In a servo's gear train, this pinion drives the output wheel, which has 40 teeth of module 0.4, 20° and -0.3 shift, 10.8 mm away. Measured from the pinion's lower end, that wheel occupies 0.45 to 3.95 mm, and it is already in place when the pinion comes down from above. The pinion is itself turned by a steel wheel with a 4.4 mm bore, which must sit on it from 4.4 to 6.4 mm. Both run on a fixed, ground 1.99 mm pin at up to 570 rpm, between another steel pinion on the same pin, at 0 mm, and a brass bush at 6.7 mm. The torque is 0.19 N m at stall and 0.06 N m for long periods. The reduction must be 2.86:1. Make 12,000 a year.

A ratio of 2.86 to 40 teeth gives 14 teeth. They carry 0.19 / 0.0028 = 68 N at stall, friction included, and meet almost three times as often as the wheel's, so the pinion is 42CrMo4, hardened after hobbing.

- The +0.3 shift avoids undercut and matches the wheel's -0.3.
- The teeth are 4.4 mm long, 0.45 mm beyond the wheel at both ends, so the tooth ends stay outside the wheel through the 0.2 mm of axial float. Their lower tips have a 0.3 mm lead-in for sliding into mesh; at the top of the float it takes 0.05 mm off the contact, at the very tips only.
- A knurled spigot of 4.42 mm is pressed into the driving wheel. It is thinner than the 4.84 mm tooth root, so the hob runs out freely over it and the tooth ends form a shoulder.
- The spigot is 2.1 mm long and stands 0.1 mm proud, so it touches the bush, not the wheel.
- The bore is reamed to 2.01 mm. Pressing closes it slightly, which still leaves it running free on the pin.

The model, in build123d:

```python
"""Third pinion."""

from math import acos, cos, pi, radians, sin, tan
from build123d import *

lead_in = 0.3
stage_4 = (0.4, 14, 40, 0.3)
pressure_angle, backlash = 20, 0.01  # off each gear's teeth: 0.02 a mesh
face_3 = 2
face_4 = 3.5
spigot_3 = 4.4
press = 0.02
proud = 0.1
wheel_gap = 0.45
pinion_3_l = face_4 + 2 * wheel_gap
edge = 0.15
gear_bore = 2.01
FOOT = (Align.CENTER, Align.CENTER, Align.MIN)


def level(z):
    return Plane.XY.offset(z)


def polar(r, angle):
    return r * cos(angle), r * sin(angle)


def tip_d(module, teeth, shift):
    return module * (teeth + 2 + 2 * shift)


def pinion_of(stage):
    return stage[0], stage[1], stage[3]


def involute_gear(module, teeth, shift):
    """The outline of a spur gear, with a tooth on +x."""
    angle, pitch_r = radians(pressure_angle), module * teeth / 2
    base_r, tip_r, root_r = pitch_r * cos(angle), tip_d(module, teeth, shift) / 2, pitch_r - module * (1.25 - shift)
    thick = module * (pi / 2 + 2 * shift * tan(angle)) - backlash

    def half(r):
        roll = acos(min(base_r / r, 1))
        return thick / (2 * pitch_r) + tan(angle) - angle - tan(roll) + roll

    start_r, step = max(base_r, root_r + 0.25 * module), 2 * pi / teeth
    flank = [start_r + (tip_r - start_r) * f for f in (0, 0.12, 0.35, 0.65, 1)]
    with BuildLine() as tooth:
        for side in (-1, 1):
            Spline(*[polar(r, side * half(r)) for r in flank])
        ThreePointArc(polar(tip_r, -half(tip_r)), (tip_r, 0), polar(tip_r, half(tip_r)))
        ThreePointArc(polar(start_r, half(start_r)), polar(root_r, step / 2), polar(start_r, step - half(start_r)))
    with BuildSketch() as outline:
        make_face([e.rotate(Axis.Z, 360 * k / teeth) for k in range(teeth) for e in tooth.edges()])
    return outline.sketch


def turned(points, x=0):
    """A body of revolution about z from its (radius, height) outline."""
    with BuildPart() as body:
        with BuildSketch(Plane.XZ):
            Polygon(*points, align=None)
        revolve(axis=Axis.Z)
    return Pos(x, 0) * body.part


def teeth(gear, z, face, low=0, high=0):
    """A toothed body from z up, with its tips chamfered at the ends that slide into mesh."""
    r, top = tip_d(*gear) / 2, z + face
    foot = [(r - low, z), (r + edge, z + low + edge)] if low else [(r + edge, z)]
    head = [(r + edge, top - high - edge), (r - high, top)] if high else [(r + edge, top)]
    with BuildPart() as body:
        with BuildSketch(level(z)):
            add(involute_gear(*gear))
        extrude(amount=face)
        if low or high:
            add(turned([(0, z), *foot, *head, (0, top)]), mode=Mode.INTERSECT)
    return body.part


def bore_with_lead_in(d, bore_l, low=0, high=0):
    """A bore from z = 0, with the chamfers of its two ends."""
    r = d / 2
    foot = [(r + low, 0), (r, low)] if low else [(r, 0)]
    head = [(r, bore_l - high), (r + high, bore_l)] if high else [(r, bore_l)]
    return turned([(0, 0), *foot, *head, (0, bore_l)])


stage = stage_4
teeth_l = pinion_3_l
spigot_d = spigot_3
spigot_l = face_3 + proud
spigot_below = False

with BuildPart() as pinion:
    with Locations((0, 0, 0 if spigot_below else teeth_l)):
        Cylinder((spigot_d + press) / 2, spigot_l, align=FOOT)
    chamfer(pinion.edges().sort_by(Axis.Z)[0 if spigot_below else -1], edge)
    add(teeth(pinion_of(stage), spigot_l, teeth_l, high=lead_in) if spigot_below else teeth(pinion_of(stage), 0, teeth_l, low=lead_in))
    add(bore_with_lead_in(gear_bore, teeth_l + spigot_l, edge, edge), mode=Mode.SUBTRACT)

result = pinion.part
```
